A rocking rear axle hangs on one pin in the robot's chassis, and that pin must come out by hand tools for service. Please design it.

From the rear face of the rear sleeve, going forward: a sleeve reamed to 10 mm from 0 to 26, another from 100 to 126, and between them the axle's boss with two plastic bushes of 10 mm bore, each 15 mm long, next to the sleeves. The chassis is welded, so the 126 mm over both sleeves may be out by 1 mm either way.

The pin goes in from the rear, where a hatch leaves 10 mm behind the sleeve. There is free room in front.

The axle loads it with up to 560 N and swings 2 degrees each way. Its castors trail by 30 mm, to the rear or to the front, so this load acts 30 mm off the middle between the bushes, whose own middles are 57 mm apart. Indoors, sometimes damp, without regular greasing. One per robot, 12 a year.

Stainless 303 turns cleanly and won't rust in the bushes, so it needs no coating that would alter the fit. The shank is 9.95 mm, which leaves 0.05 mm in the reamed sleeves.

Strength isn't the issue. The load acts just beyond the middle of one bush, which passes 560 × (28.5 + 30) / 57 = 575 N about 9.5 mm from the sleeve's edge, or 5.5 N m, which is 56 MPa. That bush sees 575 / (10 × 15) = 3.8 MPa.

A 14 mm head, 3 mm thick, stops the pin at the rear and leaves 7 mm to the hatch. An E-clip holds the front. Its groove, 8 mm in diameter and 1.1 mm wide, starts 127.5 mm from the head, so the clip still goes on when the sleeves span 127 mm. The groove lies outside the sleeves and carries no bending. The tip has a 0.8 mm chamfer to find the second sleeve.

CAD program (FreeCAD, mm):

```python
"""Pivot pin."""

import FreeCAD as App
import Part
from FreeCAD import Vector

END_Y = 275
CROSS_Y = 175
PIVOT_D = 10
PIVOT_PLAY = 0.05
PIVOT_SLEEVE_L = 26
PIVOT_HEAD_D, PIVOT_HEAD_L, PIVOT_END, CLIP_PLAY = 14, 3, 5, 1.5
CLIP_D = 8
CLIP_GROOVE = 1.1
LEAD_IN = 0.8


def tube(outer, inner, length):
    sleeve = Part.makeCylinder(outer / 2, length)
    return sleeve.cut(Part.makeCylinder(inner / 2, length))


def turned(profile):
    """A solid of revolution about z through (diameter, z) points."""
    sections = []
    for (d1, z1), (d2, z2) in zip(profile, profile[1:]):
        if z1 == z2:
            continue
        base = Vector(0, 0, z1)
        if d1 == d2:
            sections.append(Part.makeCylinder(d1 / 2, z2 - z1, base))
        else:
            sections.append(Part.makeCone(d1 / 2, d2 / 2, z2 - z1, base))
    return sections[0].multiFuse(sections[1:]).removeSplitter()


PIVOT_GRIP = END_Y - CROSS_Y + PIVOT_SLEEVE_L
PIVOT_GROOVE = PIVOT_GRIP + CLIP_PLAY
PIVOT_PROFILE = [(0, -PIVOT_HEAD_L), (PIVOT_HEAD_D - 1, -PIVOT_HEAD_L), (PIVOT_HEAD_D, 0.5 - PIVOT_HEAD_L), (PIVOT_HEAD_D, 0), (PIVOT_D - PIVOT_PLAY, 0),
                 (PIVOT_D - PIVOT_PLAY, PIVOT_GRIP + PIVOT_END - LEAD_IN), (PIVOT_D - PIVOT_PLAY - 2 * LEAD_IN, PIVOT_GRIP + PIVOT_END), (0, PIVOT_GRIP + PIVOT_END)]

pin = turned(PIVOT_PROFILE)
pin = pin.cut(tube(PIVOT_HEAD_D, CLIP_D, CLIP_GROOVE).translated(Vector(0, 0, PIVOT_GROOVE)))

result = pin
Part.show(result)
```
